Design the shaft that ties a drone motor's rotating bell to its bearings. The propeller is screwed to the bell, so drive torque bypasses the shaft, but the rotor's lift of up to 63 N must reach the lower bearing.

Depths are from the top of the bell's boss. The boss has a 10.00 mm bore, 12 mm deep, in which the shaft must sit without play. Two ball bearings of 10 mm bore sit at 12 to 17 mm and 37 to 42 mm, with a loose spacer between their inner rings. A 1 mm shim follows the lower one. Electronics begin at 53 mm. Above the boss there is a free well 14 mm across.

The shaft goes in from above and must come out again for a bearing change. It is outdoors, in rain. We need 900 a year, six per aircraft, and every gram is counted.

Lift tries to draw the bell up off the shaft. A press fit alone could creep, so the shaft has a 12 mm head that sits on the boss and holds the bell even if the fit loosens. At the other end a groove of 7 mm diameter, just under the shim, takes a standard clip. Lift then runs from boss to head, clip, shim and lower bearing, and with the clip off the shaft can be pressed out.

The shaft is 10 mm across in the bearings and 10.03 mm for the last 10 mm under the head, which grips the bell's bore. A short taper leads into it.

I turn it from stainless 303, which cuts freely and resists rain. A 7 mm hole, 40 mm deep from the head, halves the section's area yet keeps 76 % of its bending stiffness. It saves about 12 g a motor. The hole's tip stops 2.3 mm above the clip's groove, so the end there stays solid.

CAD program (FreeCAD, mm):

```python
"""Motor shaft. z is up and the top of the bell's boss lies at z = 54, so the brief's depths are 54 - z."""

import FreeCAD as App
import Part
from FreeCAD import Vector

BEARING_Z = (12, 37)
CAP_UNDER = 44
CAP_BOSS_TOP = 54
SHAFT_D, SHAFT_PRESS_D, SHAFT_HEAD_D, SHAFT_HEAD_T, SHAFT_END = 10, 10.03, 12, 1.5, 8
SHAFT_HOLE_D, SHAFT_HOLE_DEPTH, SHIM_T, SHAFT_CLIP = 7, 40, 1, (7, 14, 0.9)  # DIN 6799


def turned(profile):
    """Revolves (diameter, z) points about the z axis."""
    points = [Vector(d / 2, 0, z) for d, z in profile]
    face = Part.Face(Part.makePolygon(points + points[:1]))
    return face.revolve(Vector(0, 0, 0), Vector(0, 0, 1), 360)


SHAFT_CLIP_Z = BEARING_Z[0] - SHIM_T - SHAFT_CLIP[2]

groove, top = (SHAFT_CLIP_Z, SHAFT_CLIP_Z + SHAFT_CLIP[2] + 0.1), CAP_BOSS_TOP + SHAFT_HEAD_T
shaft = turned([(0, SHAFT_END), (SHAFT_D - 1, SHAFT_END), (SHAFT_D, SHAFT_END + 0.5), (SHAFT_D, groove[0]), (SHAFT_CLIP[0], groove[0]), (SHAFT_CLIP[0], groove[1]),
                (SHAFT_D, groove[1]), (SHAFT_D, CAP_UNDER - 1), (SHAFT_PRESS_D, CAP_UNDER), (SHAFT_PRESS_D, CAP_BOSS_TOP), (SHAFT_HEAD_D, CAP_BOSS_TOP), (SHAFT_HEAD_D, top),
                (SHAFT_HOLE_D, top), (SHAFT_HOLE_D, top - SHAFT_HOLE_DEPTH), (0, top - SHAFT_HOLE_DEPTH - 0.3 * SHAFT_HOLE_D)])

result = shaft
Part.show(result)
```
